- Hand lever that drives both punches of a desk paper punch.
- Datum, mm: middle of the pivot axis; y along the lever to the user, z square to it, up.
- Straddles two brackets, x 26.5–53.5 on each side; a 1.2 lock arm lies on the left one's inner wall.
- Per side, a 5 mm pivot pin at (0, 0) and a 5 mm drive pin at y 11.8, z −2.1. Heads sit outboard; retaining grooves start 33 inboard of them.
- Springs push up at x ±30, y 18, z 14.2, with 60 N each.
- Swings from 35° above level to 15° below. The deck is 41.7 below the pivot, with 6.7 of paper on it.
- Must stay within 141 of the pivot.
- Stored 8° below level, it rests on a prop: x −26.5 to −16.5, y −15.3 to −5.3, top z −5.5.
- 900 N up per drive pin; hand push 250 N.
- 50,000 yearly.

With the drive pins 12 mm from the pivot and the grip's middle rib at 111 mm, 1,800 N at the punches takes 195 N of push before springs and friction. The lever reaches 138 mm from the pivot, inside the 141 mm limit, and is 146.5 mm long overall.

It is one 2 mm S355 pressing, painted. Turned-down edges stiffen it, and the pin holes are pierced after forming, so they line up. A 46 mm wide fork opening makes two arms, each with a flange on both sides of its bracket, so every pin is held at both ends. The inner flange stands 1.5 mm off the bracket, which leaves room for the lock arm. The flanges deepen to z −8 round the pins and get shallower towards the grip.

The web's underside, at z 14.2, takes the springs. Ahead of the pivot, a notch in the flange rests on the prop, and its shoulder at y −4.5 stops the prop swinging through. The grip is 62.5 mm wide with three ribs. There is also a shallow badge recess.

The model, in FreeCAD:

```python
"""Lever. Its edges deepen into four cheeks that carry the pins; the notch under their noses takes the lock."""

from math import cos, radians, sin, sqrt, tan

import FreeCAD as App
import Part
from FreeCAD import Vector

LEVER_T, LEVER_L, LEVER_ANGLE, LEVER_EDGE_R, WEB_Z, WEB_FRONT = 2, 138, 35, 3.5, 16.2, -1.5
LEVER_W, FORK_W, FORK_Y, FORK_R = 112, 46, 64, 18
SHOULDER_Y, SHOULDER_R, NECK_Y, NECK_R, GRIP_W, GRIP_R = 64, 25, 101.5, 15, 62.5, 11
RIB_L, RIB_R, RIB_H, RIB_Y, RIB_PITCH = 35.5, 3.2, 1, 111, 12
BADGE_W, BADGE_L, BADGE_Y, BADGE_DEPTH = 39, 14, 82, 1
CHEEK_Y, CHEEK_Z, SKIRT_Y, SKIRT_Z, NOSE_Y, NOTCH_Y, NOTCH_Z = 20, -8, 52, 8.5, -8.5, -4.5, -5.5
CRANK = 12
SWING = 50
DRIVE = (CRANK * cos(radians(SWING / 2 - LEVER_ANGLE)), CRANK * sin(radians(SWING / 2 - LEVER_ANGLE)))
PIN_HOLE_D = 5.2


def rounded_face(corners):
    """The polygon through the corners (point, radius), each rounded by its radius."""
    bends = []
    for i, (point, radius) in enumerate(corners):
        if not radius:
            bends.append((point, None, point))
            continue
        back = (corners[i - 1][0] - point).normalize()
        ahead = (corners[(i + 1) % len(corners)][0] - point).normalize()
        half = back.getAngle(ahead) / 2
        reach = radius / tan(half)
        middle = point + (back + ahead).normalize() * (radius / sin(half) - radius)
        bends.append((point + back * reach, middle, point + ahead * reach))

    edges = []
    for i, (start, middle, end) in enumerate(bends):
        edges.append(Part.LineSegment(bends[i - 1][2], start).toShape())
        if middle is not None:
            edges.append(Part.Arc(start, middle, end).toShape())
    return Part.Face(Part.Wire(edges))


def edges_in(shape, box):
    return [e for e in shape.Edges if box.isInside(e.CenterOfMass)]


def seat(width, length, radius, depth, inset=0):
    """A pressed hollow under z = 0, sized at its floor; with the sheet's thickness as inset, the hollow's back."""
    # The sides slope at 45 degrees
    grow = inset * tan(radians(45 / 2))
    slope = depth + 0.1
    x, y = width / 2 + grow + slope, length / 2 + grow + slope
    floor = -depth - inset
    corners = [(Vector(i * x, j * y, floor), radius + grow + slope)
               for i, j in ((-1, -1), (1, -1), (1, 1), (-1, 1))]
    hollow = rounded_face(corners).extrude(Vector(0, 0, depth + 1))
    hollow = hollow.makeChamfer(slope, [e for e in hollow.Edges if e.CenterOfMass.z < floor + 0.01])
    return hollow.makeFillet(0.5 + inset, [e for e in hollow.Edges if e.CenterOfMass.z < floor + 0.01])


def lever_form(inset=0):
    """All that lies under the lever's outer face; with LEVER_T as inset, under its inner face."""
    half = [(FORK_W / 2, FORK_Y, FORK_R), (FORK_W / 2, 2 * NOSE_Y, 0), (LEVER_W / 2, 2 * NOSE_Y, 0),
            (LEVER_W / 2, SHOULDER_Y, SHOULDER_R), (GRIP_W / 2, NECK_Y, NECK_R), (GRIP_W / 2, LEVER_L, GRIP_R)]
    top = WEB_Z - inset

    corners = half + [(-x, y, radius) for x, y, radius in reversed(half)]
    plan = rounded_face([(Vector(x, y, top), radius) for x, y, radius in corners])
    if inset:
        plan = plan.makeOffset2D(-inset)

    form = plan.extrude(Vector(0, 0, inset - 2 * WEB_Z))
    top_edges = [e for e in form.Edges if e.CenterOfMass.z > top - 0.01 and e.CenterOfMass.y > NOSE_Y]
    form = form.makeFillet(LEVER_EDGE_R - inset, top_edges)

    badge = seat(BADGE_W, BADGE_L, 2, BADGE_DEPTH, inset)
    form = form.cut(badge.translated(Vector(0, BADGE_Y, WEB_Z)))
    rim = App.BoundBox(
        -BADGE_W / 2 - 3, BADGE_Y - BADGE_L / 2 - 3, top - 0.1,
        BADGE_W / 2 + 3, BADGE_Y + BADGE_L / 2 + 3, top + 0.1,
    )
    form = form.makeFillet(LEVER_T + 0.2 - inset, edges_in(form, rim))

    r = RIB_R - inset
    left, right = Vector(-RIB_L / 2 - r, 0, 0), Vector(RIB_L / 2 + r, 0, 0)
    left_low, right_low = Vector(-RIB_L / 2, 0, -r), Vector(RIB_L / 2, 0, -r)
    profile = Part.Wire([
        Part.Arc(left, Vector(-RIB_L / 2 - r / sqrt(2), 0, -r / sqrt(2)), left_low).toShape(),
        Part.LineSegment(left_low, right_low).toShape(),
        Part.Arc(right_low, Vector(RIB_L / 2 + r / sqrt(2), 0, -r / sqrt(2)), right).toShape(),
        Part.LineSegment(right, left).toShape(),
    ])
    rib = Part.Face(profile).revolve(Vector(0, 0, 0), Vector(1, 0, 0), 360)
    for y in (RIB_Y - RIB_PITCH, RIB_Y, RIB_Y + RIB_PITCH):
        form = form.fuse(rib.translated(Vector(0, y, WEB_Z + RIB_H - RIB_R)))
    rib_feet = App.BoundBox(
        -RIB_L / 2 - RIB_R, RIB_Y - 1.5 * RIB_PITCH, top - 0.1,
        RIB_L / 2 + RIB_R, RIB_Y + 1.5 * RIB_PITCH, top + 0.1,
    )
    return form.makeFillet(0.5 + inset, edges_in(form, rib_feet))


def fork_trim():
    """What is cut from the inner edges (y, z): round the fork's opening they are shallower than outside."""
    x = FORK_W / 2 + 2 * LEVER_T
    corners = [(CHEEK_Y, CHEEK_Z, 0), (NECK_Y, CHEEK_Z, 0), (NECK_Y, SKIRT_Z, 0), (SKIRT_Y, SKIRT_Z, 15)]
    face = rounded_face([(Vector(-x, y, z), radius) for y, z, radius in corners])
    return face.extrude(Vector(2 * x, 0, 0))


side_corners = [
    (WEB_FRONT, 2 * WEB_Z, 0), (WEB_FRONT, WEB_Z - 5, 0), (NOSE_Y, 0, 8), (NOSE_Y, NOTCH_Z, 1),
    (NOTCH_Y, NOTCH_Z, 0), (NOTCH_Y, CHEEK_Z, 1), (CHEEK_Y - 3, CHEEK_Z, 0),
    (LEVER_L + 1, SKIRT_Z + 0.5, 0), (LEVER_L + 1, 2 * WEB_Z, 0),
]
side = rounded_face([(Vector(-LEVER_W, y, z), radius) for y, z, radius in side_corners])
side = side.extrude(Vector(2 * LEVER_W, 0, 0))
for y, z in ((0, 0), DRIVE):
    side = side.cut(
        Part.makeCylinder(PIN_HOLE_D / 2, 2 * LEVER_W + 2, Vector(-LEVER_W - 1, y, z), Vector(1, 0, 0))
    )

lever = lever_form().cut(lever_form(LEVER_T)).common(side).cut(fork_trim())

result = lever
Part.show(result)
```
